An emergency stop button sits on the upright end of a short 60 mm square profile at the front of a lab machine, and this piece closes that end and holds the button, 40 a year. About the profile's axis there are four 6.8 mm round cores on a 30 mm square, reachable by screws from the side slots through 3.2 mm holes 9 mm below the end; the button's M22 neck needs a 22.3 mm panel hole, with a 28 mm nut beneath. ISO 13850 wants a yellow background to the red button, and a 250 N blow may land off centre.

For forty a year a mould is out of the question, so I have it sintered in PA12 and dyed yellow. It is a disc 58 mm across and 2.5 mm thick, just inside the profile's 60 mm, with its top edge chamfered 0.5 mm. A blow presses it straight onto the profile's end.

Four pegs, 14 mm long, locate it in the cores. They are 6.3 mm thick, which leaves 0.5 mm of play so that all four enter at once. Their inner sides stay 18 mm from the axis, clear of the 28 mm nut.

No screw shows on top: 2.3 mm cross holes through the pegs, 9 mm down, take 2.9 mm thread-forming screws from the side slots. The cross holes run one way only, so the collar fits in two positions, half a turn apart. The printed disc should still be proved with a real blow.

The model, in CadQuery:

```python
"""Stop collar."""

import cadquery as cq

BEAM = 60
SLOT_PITCH = 30
CORE = 6.8
PEG_PLAY = 0.5  # of the printed pegs in the cores, so that all four go in at once
COLLAR = (58, 2.5)
PEG = 14
PEG_SCREW_Z = 9

thickness = COLLAR[1]
hole = 22.3

plate = (
    cq.Workplane("XY")
    .circle(COLLAR[0] / 2)
    .extrude(thickness)
    .faces(">Z")
    .edges()
    .chamfer(0.5)
    .faces(">Z")
    .workplane(origin=(0, 0, 0))
    .hole(hole, thickness)
)

# pegs in the profile's cores
pegs = (
    cq.Workplane("XY")
    .rarray(SLOT_PITCH, SLOT_PITCH, 2, 2)
    .circle((CORE - PEG_PLAY) / 2)
    .extrude(-PEG)
)

pilots = (
    cq.Workplane("YZ", origin=(-BEAM / 2, 0, -PEG_SCREW_Z))
    .pushPoints([(-SLOT_PITCH / 2, 0), (SLOT_PITCH / 2, 0)])
    .circle(2.3 / 2)
    .extrude(BEAM)
)

result = plate.union(pegs).cut(pilots)
```
